An underwater vehicle has two upright side plates, 374 mm apart inside. This beam ties them together low down and carries a gripper's clamp.

Datum: middle of the beam's underside; x across the vehicle, y along it.

- Each plate, 12.7 mm thick, has two 5.3 mm holes for M5 screws at y ±20.5 mm, 10 mm above the datum. The screws reach 22 mm past the plate's inner face.
- The clamp's head is 70 mm (x) × 25 mm (y), with an upright M6 bolt in its middle. It stands at x = 67 or −67 mm, as the user chooses. Its top 8 mm may enter the beam.
- The head must not swivel: a side push on the gripper turns it with 38 N m about the bolt.
- Always wet, fresh or sea water; little weight in water.
- 100 a year.

The beam must be light in water, stiff sideways and able to hold a clamp at either side. HDPE sheet floats slightly and doesn't corrode; at 100 a year it is routed and drilled.

The section is 64 × 20 mm. Even if one side took all 38 N m, the section at the clamp would carry 38,000/13,300 = 2.9 MPa, against a yield of about 25.

Two pockets in the underside, 8 mm deep, take the clamp's head. They leave 0.15 mm on each side along y, so the 70 mm head can't swivel, and 6 mm at each end, which leaves room for the cutter's 5 mm corners. A 6.6 mm hole in each pocket passes the bolt.

Threads in HDPE would creep, so the end screws run into barrel nuts of 316 stainless steel, 15 mm from each end. Always wet with sea water, 316 can still corrode in crevices such as the thread, so medium thread lock fills it and a screw is drawn once a year for a look. Each nut drops into a 10.2 mm pocket, 15 mm deep, whose floor holds it in line with the screw. A 5.5 mm hole drains the pocket.

The model, in build123d:

```python
"""Cross member."""

from collections import namedtuple
from build123d import *

CLEAR = {2: 2.4, 2.5: 2.9, 3: 3.4, 4: 4.5, 5: 5.5, 6: 6.6, 8: 9}
DOWN = (0, 0, -1)
SIDES = (1, -1)
Drilled = namedtuple("Drilled", "at along d depth tap tap_depth pitch sink cbore ream", defaults=(0, 0, 0, 0, None, False))
INNER_X = 187
ROW_PITCH = 20.5
ROW_D = 5.3
BARREL_D, BARREL_L, BARREL_IN, END_HOLE_DEPTH = 10, 10, 15, 26  # barrel nuts
BARREL_X = INNER_X - BARREL_IN
MEMBER_W = 64
MEMBER_T = 20
GRAB_X = 67


def end_fixings(ys, t):
    """A screw hole in each edge of a plate that spans the frame, and across it a drained pocket whose floor holds the barrel nut in line with the screw."""
    return [h for s in SIDES for y in ys for h in (Drilled((s * BARREL_X, y, t), DOWN, CLEAR[5], t, cbore=(BARREL_D + 0.2, (t + BARREL_L) / 2)),
                                                   Drilled((s * INNER_X, y, t / 2), (-s, 0, 0), ROW_D, END_HOLE_DEPTH))]


MEMBER_HOLES = end_fixings((-ROW_PITCH, ROW_PITCH), MEMBER_T) + [Drilled((x, 0, MEMBER_T), DOWN, CLEAR[6], MEMBER_T) for x in (-GRAB_X, GRAB_X)]
CLAMP_L = 25
CLAMP_KEY = 8
CLAMP_FLANGE_W = 70
MEMBER_POCKETS = [(s * GRAB_X - CLAMP_FLANGE_W / 2 - 6, s * GRAB_X + CLAMP_FLANGE_W / 2 + 6, -CLAMP_L / 2 - 0.15, CLAMP_L / 2 + 0.15) for s in SIDES]
FOOT = (Align.CENTER, Align.CENTER, Align.MIN)


def outline(points, plane=Plane.XY):
    """A closed outline from (x, y, corner radius)."""
    with BuildSketch(plane) as sketch:
        with BuildLine():
            Polyline(*[p[:2] for p in points], close=True)
        make_face()
        for x, y, r in points:
            if r:
                fillet(sketch.vertices().sort_by_distance((x, y, 0))[0], r)
    return sketch.sketch


def oblong(x0, x1, y0, y1, r=0):
    return [(x0, y0, r), (x1, y0, r), (x1, y1, r), (x0, y1, r)]


def block(x0, x1, y0, y1, z0, z1, r=0, plane=Plane.XY, mode=Mode.ADD):
    extrude(outline(oblong(x0, x1, y0, y1, r), plane.offset(z0)), z1 - z0, dir=plane.z_dir, mode=mode)


def drill(holes):
    for h in holes:
        with Locations(Plane(h.at, z_dir=h.along)):
            for d, depth in ((h.d, h.depth), (h.tap, h.tap_depth), h.cbore or (0, 0)):
                if d:
                    Cylinder(d / 2, depth, align=FOOT, mode=Mode.SUBTRACT)
            if h.sink:
                Cone(h.sink / 2, h.d / 4, h.sink / 2 - h.d / 4, align=FOOT, mode=Mode.SUBTRACT)


with BuildPart() as member:
    block(-INNER_X, INNER_X, -MEMBER_W / 2, MEMBER_W / 2, 0, MEMBER_T, 2)
    for pocket in MEMBER_POCKETS:
        block(*pocket, 0, CLAMP_KEY, 5, mode=Mode.SUBTRACT)
    drill(MEMBER_HOLES)

result = member.part
```
